The thigh of a small humanoid is a milled block above and the knee servo below, held between two side plates. This is the right-hand one. Datum: the hip axis at y = 0, x forward, y up, z outward from the plate's seat.

Requirements:
- Block face at z = 0, from y = -76 to -88. M2 screws at x = ±5.5, y = -79 and -85, the lower pair in 3 mm locating sleeves.
- A 22 wide shim is clamped on the outside over the block.
- Servo lugs at z = 0, with M2.5 nuts at x = ±11, y = -104.7 and at x = -17.3, y = -113 and -135.
- The servo's body stands proud of the lugs below y = -108, within x = ±14.3.
- A hip spring hooks in at x = -7, y = -99.5.
- Knee stall torque of 7.3 N m, shared by the two plates.
- Four a year.

Block and lugs share one plane, so a laser-cut plate of 2 mm 5052-H32 bridges them directly.

The outline follows the servo. It crosses above the body at y = -107.8, then runs down behind it as a narrow leg, 0.2 clear of the case. Two screws hold the tail and two the rear rail, so the servo is gripped in both directions.

Between block and servo, a relief slot leaves a width of 22.75, less the 2.5 mm spring hole. Half of 7.3 N m there makes about 25 MPa.

The front edge is folded 11 inward over a length of 22. The fold starts at x = 11.5, so the shim, which reaches x = 11, still lies on flat sheet. The sleeve holes are drilled to size, because they carry the bending while the screws clamp.

The part in build123d (millimetres):

```python
"""Thigh plate right. Holds the knee servo by its tail and its rear rail; the front edge is folded inward."""

from collections import namedtuple
from build123d import *

SHEET, THIN, THICK = 2, 1.5, 3
RADIUS = {THIN: 1.5, SHEET: 2, THICK: 4}  # inside a fold
CLEAR = {2: 2.2, 2.5: 2.7, 3: 3.4}  # clearance holes, ISO 273
RELIEF = 2  # slot at the end of a fold
LIP = 11  # a plain flange, over the outside
HOOK_HOLE = 2.5
Servo = namedtuple("Servo", "name screw head tail body_tail body_half width_half depth_half lug lug_t side_x side_y end_x end_y horn_d horn_face circle boss socket_y")
MX64 = Servo("MX64", 2.5, 13, 48.1, 42, 14.3, 20.1, 20.5, 17, 3.5, 17.3, (7, -15, -37), 11, -45.3, 28, 23, 22, 10, -27)  # Dynamixel MX-64 case and HN05 horn
LUG_SCREW = 2.5  # the captive nuts in the lugs of the case are M2.5; the servo's own screw size is that of its horn and idler
CASE_PLAY = 0.2  # a plate keeps this far from the raised middle of a case
THIGH = 150
LEG_W = 24.5
BLOCK_H = 12
BLOCK_PITCH = (11, 6)
SLEEVE_D = 3
THIGH_BLOCK_Z = -82
THIGH_LIP_X, THIGH_LIP_END = 15.5, -98
HIP_HOOK = (-7, -99.5)  # in a thigh plate
X = Vector(1, 0, 0)
Y = Vector(0, 1, 0)
Z = Vector(0, 0, 1)


def both(points):
    """The points, and their mirror images across x = 0."""
    return [(s * x, y) for x, y in points for s in (-1, 1)]


def across(points):
    """The points, and their mirror images across y = 0."""
    return [(x, s * y) for x, y in points for s in (-1, 1)]


def grid(size):
    return across(both([(size[0] / 2, size[1] / 2)]))


def flange(root, out, up, height, t=SHEET):
    """Section of a fold and its leg. root: where the fold starts, on its outer face; out: along the sheet; up: along the leg."""
    r = RADIUS[t]
    with BuildSketch(Plane(root, x_dir=out, z_dir=out.cross(up))) as section:
        with Locations((0, r + t)):
            Circle(r + t)
            Circle(r, mode=Mode.SUBTRACT)
            Rectangle(r + t, r + t, align=(Align.MIN, Align.MAX), mode=Mode.INTERSECT)
        if height > r + t:
            with Locations((r, r + t)):
                Rectangle(t, height - r - t, align=(Align.MIN, Align.MIN))
    return section.sketch


FOLD = RADIUS[SHEET] + SHEET  # what a fold takes of the outside size


def block_screws(z):
    return [(x, z + y) for x, y in grid(BLOCK_PITCH)]


def block_sleeves(z):
    return both([(BLOCK_PITCH[0] / 2, z - BLOCK_PITCH[1] / 2)])


def splice_holes(z):
    """The two sleeves locate a plate on its block and carry the leg's bending; the screws only clamp."""
    with BuildSketch() as holes:
        with Locations(block_screws(z)):
            Circle(CLEAR[2] / 2)
        with Locations(block_sleeves(z)):
            Circle(SLEEVE_D / 2)
    return holes.sketch


KNEE_SERVO_SCREWS = [(x, -THIGH - y) for x, y in both([(MX64.end_x, MX64.end_y)]) + [(-MX64.side_x, y) for y in MX64.side_y[1:]]]

top, fold, case = THIGH_BLOCK_Z + BLOCK_H / 2, THIGH_LIP_X - FOLD, MX64.body_half + CASE_PLAY
tail, low, rear = MX64.body_tail + CASE_PLAY - THIGH, -THIGH - MX64.side_y[1] - 3.5, -MX64.side_x - 3.2
with BuildPart() as plate:
    with BuildSketch():
        Polygon((-LEG_W / 2, top), (-LEG_W / 2, tail + 6), (rear, tail + 6), (rear, low), (-case, low), (-case, tail), (case, tail), (case, THIGH_LIP_END - RELIEF),
                (fold - 1, THIGH_LIP_END - RELIEF), (fold - 1, THIGH_LIP_END), (fold, THIGH_LIP_END), (fold, top), align=None)
        fillet(vertices().filter_by_position(Axis.X, rear - 1, rear + 1), 2)
        add(splice_holes(THIGH_BLOCK_Z), mode=Mode.SUBTRACT)
        with Locations(KNEE_SERVO_SCREWS):
            Circle(CLEAR[LUG_SCREW] / 2, mode=Mode.SUBTRACT)
        with Locations(HIP_HOOK):
            Circle(HOOK_HOLE / 2, mode=Mode.SUBTRACT)
    extrude(amount=SHEET)
    extrude(flange((fold, THIGH_LIP_END, SHEET), X, -Z, LIP), amount=top - THIGH_LIP_END, dir=Y)

result = plate.part
```
